Along each flank of a low transport vehicle the frame needs a bottom edge that ties its cross walls together and holds the foot of a sheet skirt.

Measure from mid-length, at the outer lower corner.

- The skirt's inner face lies on the outer plane. Two M5 screws hold it at -402 and +8 mm, 12 mm up. Their nuts are 10 mm across flats with 6.9 mm spigots.
- Cross walls come down to 3.2 mm above the datum and end 13 mm inward. They stand at -219, -121, +115 and +381 mm on one flank, and at the opposite signs on the other.
- Bumper bands end at ±500 mm and are to be joined.
- On one flank a 22 kg battery slides in across the edge between +115 and +381, its underside 27.3 mm up. Its tray's lip is to be joined here.
- A wheel turns 71 mm inward.
- Dry hall, with knocks from feet and trolleys.
- 240 a year.

An L-section gives both faces the job needs: an upright one for the skirt and a level one for the cross walls to stand on. Stock S235 angle, 25.4 x 25.4 x 3.175 mm, is sawn to 1,000 mm to fill the space between the bumper bands. It is drilled in a jig, welded in and powder-coated with the frame.

The upright leg ends 1.9 mm below the battery's path. The level leg's top is at 3.2 mm, where the cross walls end, and they lap it by 12 mm.

If the whole pack rests on the edge midway between two walls, the bending is 220 N x 266 mm/4 = 14.6 Nm. The angle's section modulus is about 505 mm³, so that makes 29 MPa.

Two 7 mm holes take the nuts' spigots. At 12 mm up, each nut sits flat on the upright leg and clears the level one by 3 mm.

CAD program (CadQuery, mm):

```python
"""Sill."""

import cadquery as cq

ANGLE = 25.4
ANGLE_T = 3.175
PILOT = {4: 6, 5: 7}  # holes for DIN 929 weld nuts
SKIRT_SCREW_XS, SKIRT_SCREW_Z = (-402, 8), 45
SILL_Z = 33
SILL_L = 1000


def angle_section():
    return [(0, 0), (ANGLE, 0), (ANGLE, ANGLE_T), (ANGLE_T, ANGLE_T), (ANGLE_T, ANGLE), (0, ANGLE)]


def make_sill():
    sill = cq.Workplane("YZ").polyline(angle_section()).close().extrude(SILL_L / 2, both=True)
    holes = (
        cq.Workplane("XZ")
        .pushPoints([(x, SKIRT_SCREW_Z - SILL_Z) for x in SKIRT_SCREW_XS])
        .circle(PILOT[5] / 2)
        .extrude(5, both=True)
    )
    return sill.cut(holes)


result = make_sill()
```
